- Job: the driver's seat in a model loader's cab, seen through the side windows and the door.
- Datum: the line where the cab's rear wall meets the floor, on the centreline; x forward, z up.
- Floor: flat and level, from x = 0 to 43.
- Rear wall: upright at x = 0, 30 mm high.
- Consoles: one on each side, 37.8 mm apart and 8.5 mm high.
- Roof: 71 mm above the floor.
- The seat stands on the floor and must stay put when the cab tilts back by 70 degrees.
- Loads: its own weight and handling. There is no driver figure.
- Environment: indoors, dust.
- Number: 300 a year.

This is a visible shape with curves in two directions and no real load. Powder printing in PA12 gives it in one piece, cushion and backrest together, with no mould to pay off.

The seat is 34 mm wide, so it drops between the consoles with 1.9 mm on each side. The backrest leans to the rear, stays just clear of the wall and ends 47 mm above the floor. Seen from the front, it narrows toward a rounded top.

A solid cushion would be a thick lump that cools unevenly. A pocket of 20 x 28 mm, 6.5 mm deep, opens it from below and leaves side walls of 3 mm. The powder falls out freely, and the flat rim round the pocket takes the glue that holds the seat when the cab is tilted.

The part in build123d (millimetres):

```python
"""Seat. The brief's datum, where the rear wall meets the floor, lies here at x = 94, z = 76."""

from math import atan2, cos, degrees, dist, radians, sin, tan
from build123d import *

def polar(p, length, angle):
    return p[0] + length * cos(radians(angle)), p[1] + length * sin(radians(angle))


def bearing(p, q):
    return degrees(atan2(q[1] - p[1], q[0] - p[0]))


TUB_Z = 76


def corners(points, closed=True):
    """Lines (a, b) and arcs (a, middle, b) round a run of corners."""
    marks, n = [], len(points)
    for k, p in enumerate(points):
        if len(p) < 3 or not closed and k in (0, n - 1):
            marks.append([p[:2]])
            continue
        before, after = bearing(points[k - 1], p), bearing(p, points[(k + 1) % n])
        turn = (after - before + 180) % 360 - 180
        hand, reach = (90 if turn > 0 else -90), p[2] * tan(radians(abs(turn)) / 2)
        start = polar(p, -reach, before)
        marks.append([start, polar(polar(start, p[2], before + hand), p[2], before - hand + turn / 2), polar(p, reach, after)])
    run = []
    for k, mark in enumerate(marks):
        run += [tuple(mark)] * (len(mark) == 3)
        if (closed or k < n - 1) and dist(mark[-1], marks[(k + 1) % n][0]) > 1e-6:
            run.append((mark[-1], marks[(k + 1) % n][0]))
    return run


def face(run):
    made = Face(Wire([Edge.make_line(*part) if len(part) == 2 else Edge.make_three_point_arc(*part) for part in run]))
    return made if made.normal_at().Z > 0 else -made


def outline(points):
    return face(corners(points))


def boxes(*spans, mode=Mode.ADD):
    """Blocks given as (x0, x1, y0, y1, z0, z1)."""
    for span in spans:
        low, high = [min(span[k:k + 2]) for k in (0, 2, 4)], [max(span[k:k + 2]) for k in (0, 2, 4)]
        add(Solid.make_box(*(b - a for a, b in zip(low, high)), Plane(low)), mode=mode)


with BuildPart() as seat:
    extrude(Plane.XZ * outline([(99, TUB_Z), (126, TUB_Z), (129, 87, 3), (104, 85, 3), (99.5, 124, 2.5), (93.5, 124, 2.5), (96, 90, 10)]), 17, both=True)
    extrude(Plane.YZ.offset(90) * outline([(-17, 70), (17, 70), (17, 106, 20), (11, 123, 8), (-11, 123, 8), (-17, 106, 20)]), 45, mode=Mode.INTERSECT)
    boxes((103, 123, -14, 14, TUB_Z, 82.5), mode=Mode.SUBTRACT)

result = seat.part
```
